For demonstrations, a training robot shows a full-size service pistol shape beside its arm. It's a display piece only: one solid body, with no bore, no trigger and nothing that moves or could be made to.

It stands with its grip in a socket. Datum: the grip's rear lower corner, x forward along the top line, y up. The socket is 61.6 mm long at its base and 30.6 wide, and leans forward 19 degrees as it rises. Two M4 screws cross the grip from side to side, at (34.4, 33.7) and (56.2, 30.9). Keep the whole shape within 250 × 140 × 35 mm. It gets knocks, dust and drips, and must be recognisable from across a room. Two a year.

Recognition comes from the outline, so the effort goes there and everything inside stays solid. Sintered PA12 suits that: the stepped shape needs no tool, and it stands knocks.

The top is a block 198 × 23 × 21 mm with its upper edges rounded 9 mm. Shallow grooves, a side recess and two sight blocks make it readable at a distance. The front ends in a closed 16 mm disc. The guard below is an open loop with no trigger in it.

The grip is 61 mm long at its base and 30 mm over its side panels, so it slides into the socket with about 0.3 mm a side. Two 4.5 mm holes take the cross screws. Both pass through the panels, where the grip is thickest. Overall it measures about 229 × 125 mm.

The colour is bright orange over the whole surface, grip included. In dark grey nothing would mark this as a dummy, and on the robot or off it people, police among them, could take it for a real pistol. The outline still reads across a room. The part is sintered from white powder, which takes a bright colour, and dyed. Paint would chip at knocks and use up some of the 0.3 mm in the socket; dye soaks into the surface and adds no thickness.

CAD program (CadQuery, mm):

```python
"""Dummy. One solid shape: x forward and y up from the top block's rear lower corner.

The brief's datum, the grip's rear lower corner, lies at (-29, -100) here.
CLAMP_SCREWS are in the coordinates of the robot's turret, in which this origin lies at DUMMY_AT and x rises by DUMMY_TILT degrees.
"""

import cadquery as cq

CLEAR = {2: 2.4, 2.5: 2.9, 3: 3.4, 4: 4.5, 5: 5.5, 6: 6.6}  # ISO 273 clearance holes
DUMMY_AT = (-101, 341)
DUMMY_TILT = 7.5
SLIDE_L = 198
SLIDE_H = 21
SLIDE_W = 23
GRIP_W = 30
DUMMY_GRIP = [(-3, -25), (-29, -100), (32, -100), (58, -25)]
CLAMP_SCREWS = [(-87, 276), (-65, 276)]


def outline(points, radius=2):
    """A plate's outline with its corners rounded."""
    return cq.Sketch().polygon([*points, points[0]]).vertices().fillet(radius).reset()


top = (
    cq.Workplane("XY")
    .box(SLIDE_L, SLIDE_H, SLIDE_W, centered=(False, False, True))
    .edges("|X and >Y")
    .fillet(9)
)

frame = cq.Workplane("XY").placeSketch(
    outline([(2, 1), (-5, -8), (-23, -9), (-22, -14), (-6, -18), *DUMMY_GRIP, (60, -15), (153, -13), (196, -12), (196, 1)], 1.5)
).extrude(10, both=True)
guard = cq.Workplane("XY").placeSketch(
    outline([(50, -14), (103, -13), (101, -33), (92, -41), (48, -42)], 6)
).extrude(10, both=True)
opening = cq.Workplane("XY").placeSketch(
    outline([(68, -17), (99, -17), (97, -31), (90, -37), (70, -38)], 4)
).extrude(10, both=True)

grip = cq.Workplane("XY").placeSketch(
    outline([(19, -5), (48, -8), (49, -30), (26, -95), (-16, -95)], 5)
).extrude(GRIP_W / 2, both=True)
hammer = cq.Workplane("XY").placeSketch(
    outline([(3, 10), (3, 20), (-7, 26), (-10, 22)], 1)
).extrude(4, both=True)

sights = cq.Workplane("XY").pushPoints([(14, SLIDE_H), (SLIDE_L - 8, SLIDE_H)]).box(7, 5, 4)
muzzle = cq.Workplane("YZ", origin=(SLIDE_L, 11, 0)).circle(8).extrude(2.5, both=True)
pin = cq.Workplane("XY").center(81, -7).circle(2.5).extrude(SLIDE_W / 2, both=True)

serrations = (
    cq.Workplane("XY")
    .pushPoints([(x, 7, s * SLIDE_W / 2) for x in range(17, 48, 3) for s in (-1, 1)])
    .box(1.4, 12, 1.6)
)
port = cq.Workplane("XY", origin=(86, SLIDE_H, SLIDE_W / 2)).box(28, 16, 9)

turret = cq.Location(cq.Vector(*DUMMY_AT), cq.Vector(0, 0, 1), DUMMY_TILT).inverse
screws = (
    cq.Workplane("XY")
    .pushPoints([(turret * cq.Location(cq.Vector(*p))).toTuple()[0] for p in CLAMP_SCREWS])
    .circle(CLEAR[4] / 2)
    .extrude(GRIP_W, both=True)
)

dummy = (
    frame.union(guard)
    .cut(opening)
    .union(top)
    .union(grip)
    .union(hammer)
    .union(sights)
    .union(muzzle)
    .union(pin)
    .cut(serrations)
    .cut(port)
    .cut(screws)
)

result = dummy  # sintered white and dyed bright orange all over, so that nobody takes it for a real pistol
```
